To hold a drone's arm at both ends of its swing, 110° on the front arms and 114° on the rear, a cam slides up and down inside the arm's eye and turns with it. It runs on a 3 mm pin in a pocket 6.97 mm across, with four keys 1.1 mm wide, at 60, 120, 240 and 300° from the arm's length, that reach in to a radius of 2.8 mm; a spring 5.3 mm across presses it down with 29 N at the stops and 43 N at the crest, onto two opposite lobes of the plastic lug, 1.2 mm high and 6.7 mm across, with 32° ramps and tops 36° (front) or 40° (rear) wide, in line with the arm midway through its swing. The arm must be pressed against its stops, and hold against 17 N mm from the rotor; the hinge is greased, and 240,000 cams are needed yearly.

The cam has to slide on plastic for years, so it is acetal, moulded in one shot with its grooves and lobes.

Two lobes, 1.2 mm high with 32 degree ramps, match those of the lug. Their tips are 34 degrees wide. At a stop the front cam is 55 degrees past the crest; less half of each top, 18 and 17 degrees, it lies 20 degrees down the ramp. It is still pushing there, so the arm rests on its stop without play. The rear one comes out the same.

The ramp climbs 1.2 mm in 0.56 rad, so 29 N gives 62 N mm before friction, over three times the rotor's 17. The lobes' tips then stand 0.45 mm above the lug, and can sink by that much as the ramps wear.

The body is 6.8 mm across and 1.4 thick, with four grooves for the keys. A flat on the rim sinks the gate's stub, which would otherwise rub in the pocket.

The model, in CadQuery:

```python
"""Detent cam."""

import math
import cadquery as cq

CORE_DRAFT = 0.6
GATE_STUB = 0.5  # room for what a gate leaves on a piece
PIN_D = 3
PIN_PLAY = 0.1
CAM_D = 6.8
CAM_H = 1.4
SPLINE_R, SPLINE_W, SPLINES = 2.7, 1.25, (60, 120, 240, 300)  # grooves that key the cam in the eye
LOBE_D, LOBE_H = 6.7, 1.2
LOBE_TIP = 17
LOBE_RAMP = 32


def slope(angle):
    return math.tan(math.radians(angle))


def lobes(tip, way=1):
    """Two lobes of a face cam on the x axis, each 2 x tip degrees wide at its tip; way -1 hangs them below z = 0."""
    def sector(half):
        c, s = math.cos(math.radians(half)), math.sin(math.radians(half))
        return [(r * c, j * r * s) for r, j in ((PIN_D / 3, -1), (LOBE_D, -1), (LOBE_D, 1), (PIN_D / 3, 1))]

    lobe = (
        cq.Workplane("XY")
        .polyline(sector(tip + LOBE_RAMP)).close()
        .workplane(offset=way * LOBE_H)
        .polyline(sector(tip)).close()
        .loft(ruled=True)
    )
    disc = cq.Workplane("XY").circle(LOBE_D / 2).extrude(way * LOBE_H)
    return lobe.union(lobe.rotate((0, 0, 0), (0, 0, 1), 180)).intersect(disc)


def cam_outline(play=0.0):
    """The detent cam with its four grooves, or with play its splined pocket."""
    grooves = [
        cq.Location((0, 0, 0), (0, 0, 1), angle) * cq.Location((SPLINE_R + play / 2 + 1, 0, 0))
        for angle in SPLINES
    ]
    return (
        cq.Sketch()
        .circle((CAM_D + play) / 2)
        .push(grooves)
        .rect(2, SPLINE_W - play, mode="s")
        .reset()
        .clean()
    )


cam = cq.Workplane("XY").placeSketch(
    cam_outline(),
    cam_outline(-2 * CAM_H * slope(CORE_DRAFT)).moved(cq.Location((0, 0, CAM_H))),
).loft(ruled=True)

# a flat sinks the gate
gate = (
    cq.Workplane("XY")
    .center(0, CAM_D / 2)
    .rect(CAM_D / 2, 2 * GATE_STUB)
    .extrude(CAM_H, taper=-CORE_DRAFT)
)
pin = (
    cq.Workplane("XY", origin=(0, 0, -LOBE_H))
    .circle((PIN_D + PIN_PLAY) / 2)
    .extrude(LOBE_H + CAM_H)
)

result = cam.cut(gate).union(lobes(LOBE_TIP, -1)).cut(pin)
```
